Between the test bench and its installation, a vacuum gauge's flange must stay clean and unscratched, and the head stands on whatever covers it. The cover goes over an ISO 2861 KF16 flange: 30 mm across, with a cylindrical rim that runs 3 mm up from the sealing face, where its edge is chamfered by 0.3 mm, and a back that then falls away at 15° to a 13 mm neck. It is pushed on and pulled off by hand, must not drop off in the carton, and may leave no residue on the sealing face; 2,000 are needed a year.

A cover that snaps over a metal rim has to stretch, so it is moulded in LDPE, which is soft enough not to mark the sealing face and needs no lubricant.

The bore matches the 30 mm flange. Just behind the rim, 3.5 mm up, a bead stands 0.2 mm inwards and catches where the flange's back falls away. Passing the rim stretches it by 0.2/15 = 1.3%. The same small bead lets the mould strip the cap off its core, without moving parts for the undercut. Above the bead the mouth opens back to 30 mm, which guides the cap on.

Floor and walls are about 1 mm thick. A turned-out edge stiffens the mouth, and a rounded tab reaches 3.2 mm beyond it, so a fingertip can peel the cap off from one side.

CAD program (CadQuery, mm):

```python
"""Dust cap."""

import cadquery as cq

KF_D = 30
KF_RIM = 3
EDGE = 0.3
CAP_H, CAP_WALL = 6, 1
CAP_BEAD = 0.2

bore, rim, top = KF_D / 2, KF_D / 2 + CAP_WALL, CAP_H - CAP_WALL
cap = (
    cq.Workplane("XZ")
    .polyline([
        (0, -CAP_WALL), (rim - 0.6, -CAP_WALL), (rim - 0.1, -0.5), (rim, top - CAP_WALL), (rim + 0.3, top - CAP_WALL),
        (rim + 0.3, top), (bore, top), (bore - CAP_BEAD, KF_RIM + 0.5),
        (bore + 0.03, KF_RIM), (bore, EDGE), (bore - EDGE, 0), (0, 0),
    ])
    .close()
    .revolve(360, (0, 0, 0), (0, 1, 0))
)

# pull tab
tab = (
    cq.Workplane("XY", origin=(0, 0, top))
    .moveTo(0, rim)
    .circle(3.5)
    .extrude(-CAP_WALL)
    .cut(cq.Workplane("XY").circle(rim).extrude(CAP_H))
)

result = cap.union(tab)
```
